On a vertical 10 mm shaft, the clamping force of an M10 nut has to reach the inner ring of a ball bearing 21.6 mm above it. The ring is 15.1 mm across at its face, and the bearing's outer ring stands still. Directly below the bearing lies a fixed lip with a 22.5 mm bore, 2.5 mm thick, through which this piece passes as it turns. The nut is 16 mm across flats and pulls with 7.5 kN. The shaft measures 9.98 mm here and ends in an M10 thread that must slide through. One per robot, five a year, indoors.

This is a tube in compression, so its length and its two end faces matter. I turn it from free-cutting steel, 21.6 mm long, with a 10.1 mm bore that slides over the thread.

The body is 16 mm across, as wide as the nut's flats. At that width it would overhang the inner ring and could rub on the bearing's seal. The top 3 mm therefore steps down to 14 mm, bears on the inner ring only and clears the fixed lip by 4.25 mm all round.

The nose's end is the most heavily pressed place. After its 0.3 mm chamfers, 51 mm² are left, and 7.5 kN gives 147 MPa, which the steel takes without yielding. The step is longer than the lip is thick, so the wider shoulder stays below the lip.

The part in CadQuery (millimetres):

```python
"""Shaft sleeve."""

import cadquery as cq

deck_t = 12
deck_z = 75
deck_top = deck_z + deck_t
m10_nut_t = 8.4
fine_edge = 0.3
spigot_len = 17.5
shoulder_t = 2.5
seat_z = shoulder_t - spigot_len
spacer_d, spacer_bore = 14, 10.1
shaft_sleeve_d, shaft_sleeve_nose = 16, 3
flywheel_t = 8
flywheel_z = 34
upper_nut_z = flywheel_z + flywheel_t
shaft_sleeve_len = deck_top + seat_z - upper_nut_z - m10_nut_t

result = (
    cq.Workplane("XY")
    .circle(shaft_sleeve_d / 2)
    .extrude(shaft_sleeve_len - shaft_sleeve_nose)
    .faces(">Z")
    .workplane()
    .circle(spacer_d / 2)
    .extrude(shaft_sleeve_nose)  # bears on the inner ring only
    .faces(">Z")
    .workplane()
    .hole(spacer_bore)
    .faces("<Z or >Z")
    .edges()
    .chamfer(fine_edge)
)
```
